- Needed: 30,000 a year of a screw cap that closes the top of a fuse holder, clamps the fuse link and passes 100 A from it to a sprung contact leaf.
- Datum: the end face of the holder's neck.
- Neck: M22 x 1.5 for 10 mm down, then a 3 mm relief; a shoulder lies 13 mm below the datum. Bore 13 mm.
- Link button: 19 ±0.3 mm across, 3 mm thick or less, lying on the end face.
- Leaf: underside 11 mm above the datum, with a dimple 21 mm long in the swing direction, 26 mm across it and 3 mm deep, its walls at 45°. With a 3 mm button the cap enters it by 1.6 mm.
- The leaf presses down with 104 N. The cap must slip out at no more than 120 N sideways, with friction of 0.3.
- Gas from the arc pushes up through the bore; its peak is unknown.
- Undone by hand at every link change.
- Outdoors, -40 to +40 °C.

Current goes straight from button to leaf, so the cap is copper, with a solid crown 9.6 mm thick between them. Silver plating keeps the contact faces from oxidising. Copper cold-forms well, and at this volume that saves turning the whole shape from bar; the thread and its relief are cut afterwards.

The crown ends in a cone sloping 30 degrees. It rests on the dimple's edge where it is 21 mm across, 1.6 mm below its flat top. Slipping out starts at 104 x tan(30° + 16.7°) = 110 N and ends a little over 120 N, because the cone lifts the leaf and presses its spring further; that needs a test. A 45 degree cone would need about 193 N to start.

Inside are 9 mm of M22 x 1.5 thread and a 3 mm relief, 22.3 mm wide, where the button lies. With a thinner button the neck's thread runs up into the relief, so the cap still clamps.

The grip is 27 mm across and 16 mm high, with a straight knurl for the fingers. That leaves 4 mm of copper between relief and crown shoulder. Each 10 MPa of gas on the 13 mm bore gives 1.3 kN, or 1,330 / (π x 22 x 4) = 5 MPa of shear there.

The model, in CadQuery:

```python
"""Cap, its open end down at z = 0. With a 3 mm button the neck's end face lies at z = 9.

NECK_Z and CAP_Z are heights above the fuse tube's lower end.
"""

from math import radians, sqrt, tan
import cadquery as cq

NECK_Z = 344
NECK_D = 22
RELIEF_W = 3
CAP_RELIEF_D = 22.3
BUTTON_T = 3
CAP_Z = 335
CAP_D = 27
CAP_GRIP = 16
CAP_H = 21.6
CROWN_D = 22
CAP_DEPTH = NECK_Z + BUTTON_T - CAP_Z
CAP_THREAD = CAP_DEPTH - RELIEF_W
DIMPLE_D = 15
DIMPLE_H = 3
LATCH, RAMP = 1.6, 30
CROWN_TOP = DIMPLE_D + 2 * (DIMPLE_H - LATCH / tan(radians(RAMP)))
CROWN_CONE = (CROWN_D - CROWN_TOP) / 2 * tan(radians(RAMP))

cap = (
    cq.Workplane("XZ")
    .polyline([
        (0, 0),
        (CAP_D / 2 - 1, 0),
        (CAP_D / 2, 1),
        (CAP_D / 2, CAP_GRIP - 1),
        (CAP_D / 2 - 1, CAP_GRIP),
        (CROWN_D / 2, CAP_GRIP),
        (CROWN_D / 2, CAP_H - CROWN_CONE),
        (CROWN_TOP / 2, CAP_H),
        (0, CAP_H),
    ])
    .close()
    .revolve(360, (0, 0), (0, 1))
)
bore = cq.Workplane("XY").circle(NECK_D / 2).extrude(CAP_THREAD)
relief = (
    cq.Workplane("XY")
    .workplane(offset=CAP_THREAD)
    .circle(CAP_RELIEF_D / 2)
    .extrude(RELIEF_W)
)
knurl = (  # straight knurl
    cq.Workplane("XY")
    .polarArray(CAP_D / 2, 0, 360, 48)
    .polygon(4, 0.5 * sqrt(2))
    .extrude(CAP_GRIP)
)

result = cap.cut(bore).cut(relief).cut(knurl)
```
